Fingers pull a spring-loaded lock bar back by a knob at each of its ends, sometimes with cold hands. The pull is shared by two knobs and may reach 45 N after a flight. The bar's end is 3.96 mm in diameter, stands 2 mm out of a flat cheek and is tapped M2.5, 4.7 mm deep, for an M2.5 × 8 cap screw with a 4.5 mm head. The knob must slide along the cheek without rubbing. The centre of a pivot head 6.5 mm across comes within 10.6 mm of the bar's axis. The lock must be easy to spot on a black airframe. At two per lock and six locks per drone, 3,600 are used a year.

I turn the knob from aluminium and anodise it red, so the lock stands out. At 9.5 mm diameter it stays 2.6 mm from the pivot head at its nearest, and 9 mm of length gives a fingertip something to pull. A groove 2.5 mm wide, down to 7.5 mm diameter, adds grip.

A 4 mm pilot bore centres it on the bar, so the screw isn't bent by the pull. The bore is 1.7 mm deep against 2 mm of bar, which holds the knob 0.3 mm off the cheek.

The screw head sits in a counterbore 4.8 mm wide and 3.3 mm deep, below the surface. That leaves 4 mm of metal under the head and puts 4 mm of an 8 mm screw into the bar, short of the thread's end. The outer edges of both ends are chamfered 0.5 mm for the fingers. The groove's two rims lie right where the fingers pull, with up to 22.5 N on each knob, and would bite if left sharp, so they are chamfered 0.3 mm. That leaves 0.7 mm of the groove's 1 mm depth as a straight wall to grip.

The model, in FreeCAD:

```python
"""Knob."""

import FreeCAD as App
import Part
from FreeCAD import Vector

M25_CLEAR = 2.9
PIN_D = 4
KNOB_D, KNOB_L, KNOB_PILOT, KNOB_EDGE = 9.5, 9, 1.7, 0.5
KNOB_WAIST, KNOB_GROOVE, KNOB_CBORE_D, KNOB_CBORE = 7.5, 2.5, 4.8, 3.3
KNOB_GROOVE_EDGE = 0.3      # chamfer of the groove's rims, where the fingers pull

knob = Part.makeCylinder(KNOB_D / 2, KNOB_L)
knob = knob.makeChamfer(KNOB_EDGE, [e for e in knob.Edges if isinstance(e.Curve, Part.Circle)])

groove_base = Vector(0, 0, (KNOB_L - KNOB_GROOVE) / 2)
groove = Part.makeCylinder(KNOB_D, KNOB_GROOVE, groove_base)
groove = groove.cut(Part.makeCylinder(KNOB_WAIST / 2, KNOB_GROOVE, groove_base))
knob = knob.cut(groove)
rims = [
    e for e in knob.Edges
    if isinstance(e.Curve, Part.Circle)
    and abs(e.Curve.Radius - KNOB_D / 2) < 1e-4
    and abs(abs(e.CenterOfMass.z - KNOB_L / 2) - KNOB_GROOVE / 2) < 1e-4
]
knob = knob.makeChamfer(KNOB_GROOVE_EDGE, rims)

knob = knob.cut(Part.makeCylinder(M25_CLEAR / 2, KNOB_L + 2, Vector(0, 0, -1)))
knob = knob.cut(Part.makeCylinder(KNOB_CBORE_D / 2, KNOB_CBORE + 1, Vector(0, 0, KNOB_L - KNOB_CBORE)))
knob = knob.cut(Part.makeCylinder(PIN_D / 2, KNOB_PILOT + 1, Vector(0, 0, -1)))

result = knob
Part.show(result)
```
